A boat's propeller guard is held under the hull by four M3 screws, and the hull is formed ABS, only 2.2 mm thick on average and thinner there, at its bottom. Each screw needs something behind it, inside the hull, to hold its thread. That makes 4,000 a year.

Datum is the hull's outer face at the screw, which is square to it. The thread is a headed, knurled brass insert, set with heat from outside: 4 mm hole, 5.7 mm long under its head. The screw's tip goes 5.5 mm in. A foam float begins 10 mm ahead of the forward screws. If the guard snags, one screw may have to hold the whole loaded boat, 60 N. The place is under water whenever the boat floats, so the fixing must not become a leak, even with the screw out.

A hole that ends inside solid plastic cannot leak at its end, so the block has to be thicker than the insert is deep. Water could still creep out between block and hull, so the whole face is bedded in glue, with no gap round the hole. I saw it from 16 x 8 mm ABS flat bar, 16 mm long. No tool is needed for so plain a shape, and ABS bonds to the hull with methacrylate and melts round the insert's knurl.

Behind a 2.2 mm hull wall and a 0.1 mm glue line, the insert reaches 3.4 mm into the block, and deeper where the wall is thinner. The 4 mm hole is drilled 4.8 mm deep, which leaves room for that and for melted plastic. With the drill's point it ends at 6 mm, so 2 mm stays solid behind it.

The bonded face is 16 x 16 less the hole, about 243 mm². A snag of 60 N puts 0.25 MPa on the glue, and the thin wall is no longer loaded at one small hole. Half the width is 8 mm, so the forward blocks stay 2 mm clear of the float.

The part in FreeCAD (millimetres):

```python
"""Backing block."""

import math
import FreeCAD as App
import Part
from FreeCAD import Vector

INSERT_D = 4
BACKING_W, BACKING_T, BACKING_HOLE = 16, 8, 4.8  # ABS flat bar, bonded inside the shells; the inserts' holes end blind in it, so that no water passes them


def insert_holes(places):
    """Blind holes under z = 0, each with its drill's point."""
    r = INSERT_D / 2
    point = r / math.tan(math.radians(59))
    hole = turned([(0, 0), (r, 0), (r, -BACKING_HOLE), (0, -BACKING_HOLE - point)])
    return [hole.translated(Vector(x, y, 0)) for x, y in places]


def turned(points):
    """A solid of revolution about z, from its outline as (radius, z)."""
    outline = Part.makePolygon([Vector(r, 0, z) for r, z in points + points[:1]])
    return Part.Face(outline).revolve(Vector(0, 0, 0), Vector(0, 0, 1), 360)


# Behind each screw of the weed guard; z = 0 is its bonded face
holes = insert_holes([(0, 0)])
block = Part.makeBox(BACKING_W, BACKING_W, BACKING_T, Vector(-BACKING_W / 2, -BACKING_W / 2, -BACKING_T))
block = block.cut(holes)

result = block
Part.show(result)
```
